This piece is the fixed frame and screw of a hand clamp for soft tubing. A jaw slides and swings on it, pushed by a nut. Depths run from the anvil's inner face, distances from the screw axis.

- Nut: M6 x 1 right hand, 17 mm long, mouths countersunk 0.3 mm. It pushes 22.5 mm below the jaw's pressing face.
- Jaw guides: the upper, 1.5 mm thick and flush with the pressing face, bears on a plain 5.3 mm shank up to 20 mm opening. The lower bears on the thread crests.
- Pressing face: from 4 to 23 mm; must close to 0.5 mm and open to 24 mm.
- Swing stop: 5.3 mm round, axis at 27 mm. The jaw touches it 2.7 to 6.8 mm below its face, fully up to 20 mm opening.
- Tubing enters opposite the anvil.
- Load: 310 N at 13.5 mm, occasionally 290 N at 19 mm.
- -80 to 200 °C, water, ethanol.
- No hardening available; 20,000 a year.

Shank and stop are both 5.3 mm round, so one bent wire can be screw, anvil and stop. That is also close to the M6 pitch diameter, so the thread is rolled before bending. I use cold-drawn 23MnB4, zinc plated.

Opening to 24 mm needs 24 + 22.5 + 17 = 63.5 mm below the anvil. I give 64.7 mm, or 70 mm overall, which leaves room for the tip chamfer. The thread is 43 mm long and ends 21.7 mm below the anvil, just clear of the upper guide at 20 mm opening. The short leg reaches 27.2 mm down, past the jaw's lowest contact at 26.8 mm.

The bends have a 2.85 mm inside radius. The pressing face meets them at about 0.45 mm, inside the 0.5 mm asked.

The central load gives about 470 MPa at the inside of the bend, against some 480 MPa yield at room temperature. At 200 °C yield falls by about a sixth, to some 400 MPa, so the central load then yields the bend locally too. The 19 mm case gives about 610 MPa, so the bend yields locally there; the set that this leaves must be tested, under both loads and at 200 °C as well. Steel bent this tightly when cold can be brittle at -80 °C, so hooks must also be tested under both loads there.

CAD program (CadQuery, mm):

```python
"""Hook. The origin is on the screw's axis at its free end; Y runs up to the anvil, whose inner face is at Y = 64.7."""

import cadquery as cq

THREAD = 6
THREAD_LENGTH = 43  # runs on inside the jaw
RUN_OUT = 1.5  # of that length: a ramp of 13 degrees that leads the jaw onto the crests
TIP_CHAMFER = 0.3  # of the wire; takes the threaded end below its root, ISO 4753
WIRE = 5.3
CREST = (THREAD - WIRE) / 2
LENGTH = 70
SHORT_LEG = 32.5
SPAN = 27  # between the axes of the legs; tubing to 14 lies flat between them, wider tubing folds at its edges
HOOK_RADIUS = 5.5  # on the wire's centre line
CROSSBAR = LENGTH - WIRE / 2

path = (
    cq.Workplane("XY")
    .moveTo(0, 0)
    .lineTo(0, CROSSBAR - HOOK_RADIUS)
    .tangentArcPoint((HOOK_RADIUS, CROSSBAR), relative=False)
    .lineTo(SPAN - HOOK_RADIUS, CROSSBAR)
    .tangentArcPoint((SPAN, CROSSBAR - HOOK_RADIUS), relative=False)
    .lineTo(SPAN, LENGTH - SHORT_LEG)
)
hook = (
    cq.Workplane("XZ")
    .circle(WIRE / 2)
    .sweep(path)
    .faces("|Y")
    .edges()
    .chamfer(TIP_CHAMFER)
)

# Rolled thread with its lead and run-out
thread = (
    cq.Workplane("XY")
    .polyline([
        (WIRE / 2, TIP_CHAMFER),
        (THREAD / 2, TIP_CHAMFER + CREST),
        (THREAD / 2, THREAD_LENGTH - RUN_OUT),
        (WIRE / 2, THREAD_LENGTH),
    ])
    .close()
    .revolve(360, (0, 0, 0), (0, 1, 0))
)

result = hook.union(thread)
```
